- The last gear of a servo, which also carries the user's horn or wheel. It turns endlessly at up to 67 rpm.
- Datum: underside of the lower bearing, z 0, on the output axis.
- Lower bearing 5 × 8 × 2.5 mm, z 0 to 2.5, on a fixed post: its outer ring turns with this part.
- Upper bearing 6 × 10 × 3 mm, z 8.5 to 11.5, in the case: its inner ring turns with this part and must slip on from above by hand.
- Driver 11.3 mm away: 12 teeth, module 0.5, 20°, shift +0.4, z 0.7 to 5.35, about 180 rpm. Its upper wheel leaves 3.54 mm radius round this axis from z 5.35 to 8.15.
- Case: 8.8 mm radius round the teeth; 6.4 mm opening up to z 12.5.
- Horn: standard 25-tooth spline, 5.9 mm outside, above z 12.6, with a 3 mm thread-forming screw.
- Stall: 0.31 N·m and 29 N sideways at the horn.
- 200,000 a year.

Gear, shaft and spline are one acetal moulding, so no joint has to carry the 0.31 N·m. Teeth, journal and spline form in the same mould half and therefore run true to each other.

The speeds ask for 32 teeth. At module 0.5 they are 17.25 mm across, about all that the case allows, with a 4.3 mm face for the 38 N tooth force. The wheel is cored from below to a 1.9 mm web.

The lower bearing is pressed into a 7.96 mm pocket. The upper one passes over the 5.9 mm spline and up a short ramp onto a 5.98 mm journal, so fitting it needs no force. Both shoulders touch only the ring that turns with the gear.

The horn screw forms its thread in a hole 2.5 mm wide and 8 mm deep. Round that hole the spline's 5.4 mm core carries 310 / 29.5 = 11 MPa in shear. Below it the shaft is hollow, which avoids a thick lump that would sink.

The model, in CadQuery:

```python
"""Output gear."""

import math
import cadquery as cq

DRAFT, STEEP_DRAFT = 0.6, 2  # long walls; short walls and bosses
COVE = 0.4  # round in the inside corners
LEAD_IN = 0.3
PRESS, SLIP = 0.04, 0.02  # the lower bearing's outer ring is pressed into the loose gear; all other rings slip on by hand, up to a shoulder
OUTPUT_WHEEL = (0.5, 32, 0.25)
PRESSURE_ANGLE, ADDENDUM, DEDENDUM, THINNING, ROOT_ROUND = 20, 1, 1.25, 0.08, 0.4  # the last four in modules
FIRST_FACE = 1.2
SECOND_FACE = 1.6
OUTPUT_FACE = 4.3
THRUST = 0.2
WHEEL_GAP = 0.35
FIRST_H = THRUST + FIRST_FACE + SECOND_FACE + 2 * WHEEL_GAP
DECK_Z = 22.9
PAD_H = 0.2
FIRST_Z = DECK_Z + PAD_H
THIRD_Z = FIRST_Z + FIRST_H
UPPER_BEARING = (6, 10, 3)
LOWER_BEARING = (5, 8, 2.5)
OUTPUT_Z = 26.1
UPPER_BEARING_Z = 34.6
RING_LAND = 0.55
SHAFT_CORE_D = 3.6
OUTPUT_HUB_D, OUTPUT_RIM_D, OUTPUT_WEB, SHAFT_SHOULDER_D = 10.2, 12.6, 1.9, 6.7
SPLINE_Z, SPLINE_TOP, SPLINE_RAMP = 38.7, 42.9, 0.5  # its grooves run out on a ramp, which leads the upper bearing onto the journal
SPLINE_TEETH, SPLINE_D, SPLINE_ROOT, SPLINE_ROUND = 25, 5.9, 5.4, 0.7  # standard 25-tooth servo spline
HORN_HOLE, HORN_HOLE_DEPTH, HORN_SINK = 2.5, 8, 3.5  # for a thread-forming horn screw of 3


def lean(height, angle=DRAFT):
    return height * math.tan(math.radians(angle))


def tip_radius(teeth):
    module, count, shift = teeth
    return module * (count / 2 + shift + ADDENDUM)


def polar(radius, degrees):
    return radius * math.cos(math.radians(degrees)), radius * math.sin(math.radians(degrees))


def turned(*profile):
    """A round body about the z axis, from its (radius, z) points; the profile is closed along the axis."""
    points = [(0, profile[0][1]), *profile, (0, profile[-1][1])]
    return cq.Workplane("XZ").polyline(points).close().revolve(360, (0, 0, 0), (0, 1, 0))


def gear_outline(teeth, z, tooth_at=None, gap_at=None):
    """Involute teeth with round roots, a tooth or a gap centred on the given angle."""
    module, count, shift = teeth
    alpha = math.radians(PRESSURE_ANGLE)
    base, tip, root = module * count / 2 * math.cos(alpha), tip_radius(teeth), module * (count / 2 + shift - DEDENDUM)
    involute = lambda angle: math.tan(angle) - angle
    half = lambda r: math.degrees((math.pi / 2 + 2 * shift * math.tan(alpha) - THINNING) / count + involute(alpha) - involute(math.acos(min(base / r, 1))))
    foot, pitch = max(root + ROOT_ROUND * module, base), 360 / count
    middle = (foot + tip) / 2
    first = tooth_at if gap_at is None else gap_at + pitch / 2
    outline = cq.Workplane("XY", origin=(0, 0, z)).moveTo(*polar(foot, first - half(foot)))
    for k in range(count):
        at = first + k * pitch
        outline = (
            outline
            .threePointArc(polar(middle, at - half(middle)), polar(tip, at - half(tip)))
            .lineTo(*polar(tip, at + half(tip)))
            .threePointArc(polar(middle, at + half(middle)), polar(foot, at + half(foot)))
            .threePointArc(polar(root, at + pitch / 2), polar(foot, at + pitch - half(foot)))
        )
    return outline.close()


wheel_z, shoulder, spline_z, top = (z - OUTPUT_Z for z in (THIRD_Z, UPPER_BEARING_Z, SPLINE_Z, SPLINE_TOP))
wheel_top, journal_r = wheel_z + OUTPUT_FACE, (UPPER_BEARING[0] - SLIP) / 2
web_z, pocket_r, pocket_h = wheel_top - OUTPUT_WEB, (LOWER_BEARING[1] - PRESS) / 2, LOWER_BEARING[2]

# wheel, cored from below between its rim and the bearing hub
recess_h = web_z - wheel_z
recess = (
    turned((OUTPUT_RIM_D / 2, wheel_z), (OUTPUT_RIM_D / 2 - lean(recess_h, STEEP_DRAFT), web_z))
    .faces(">Z").edges().fillet(COVE)
)
hub = turned((OUTPUT_HUB_D / 2, 0), (OUTPUT_HUB_D / 2 + lean(web_z), web_z))
gear = gear_outline(OUTPUT_WHEEL, wheel_z, gap_at=-90).extrude(OUTPUT_FACE).cut(recess).union(hub)

# shoulder and journal of the upper bearing
shaft = turned(
    (SHAFT_SHOULDER_D / 2 + lean(shoulder - wheel_top), wheel_top),
    (SHAFT_SHOULDER_D / 2, shoulder),
    (journal_r, shoulder),
    (journal_r, spline_z),
    (SPLINE_ROOT / 2 - 0.05, spline_z + SPLINE_RAMP),
)

# spline
pitch = 360 / SPLINE_TEETH
flanks = ((SPLINE_ROOT, -0.4), (SPLINE_D, -0.12), (SPLINE_D, 0.12), (SPLINE_ROOT, 0.4))
crown = cq.Workplane("XY").circle(UPPER_BEARING[0] / 2).extrude(top).faces(">Z").edges().fillet(SPLINE_ROUND)
spline = (
    cq.Workplane("XY", origin=(0, 0, spline_z))
    .polyline([polar(d / 2, (k + part) * pitch) for k in range(SPLINE_TEETH) for d, part in flanks])
    .close()
    .extrude(top - spline_z)
    .intersect(crown)
)
gear = gear.union(shaft).union(spline)
gear = gear.cut(turned((HORN_HOLE / 2 - 0.1, top - HORN_HOLE_DEPTH), (HORN_HOLE / 2, top)))
gear = gear.cut(turned((HORN_HOLE / 2 - 0.1, top - 0.6), (HORN_SINK / 2, top)))

# pocket of the lower bearing, relieved over its inner ring, and the core of the shaft
pocket = turned(
    (pocket_r + LEAD_IN, 0),
    (pocket_r, LEAD_IN),
    (pocket_r, pocket_h),
    (pocket_r - RING_LAND, pocket_h),
    (pocket_r - 2 * RING_LAND, pocket_h + RING_LAND),
)
core = turned((SHAFT_CORE_D / 2, pocket_h), (SHAFT_CORE_D / 2 - 0.3, top - HORN_HOLE_DEPTH - OUTPUT_WEB))
gear = gear.cut(pocket).cut(core)

result = gear
```
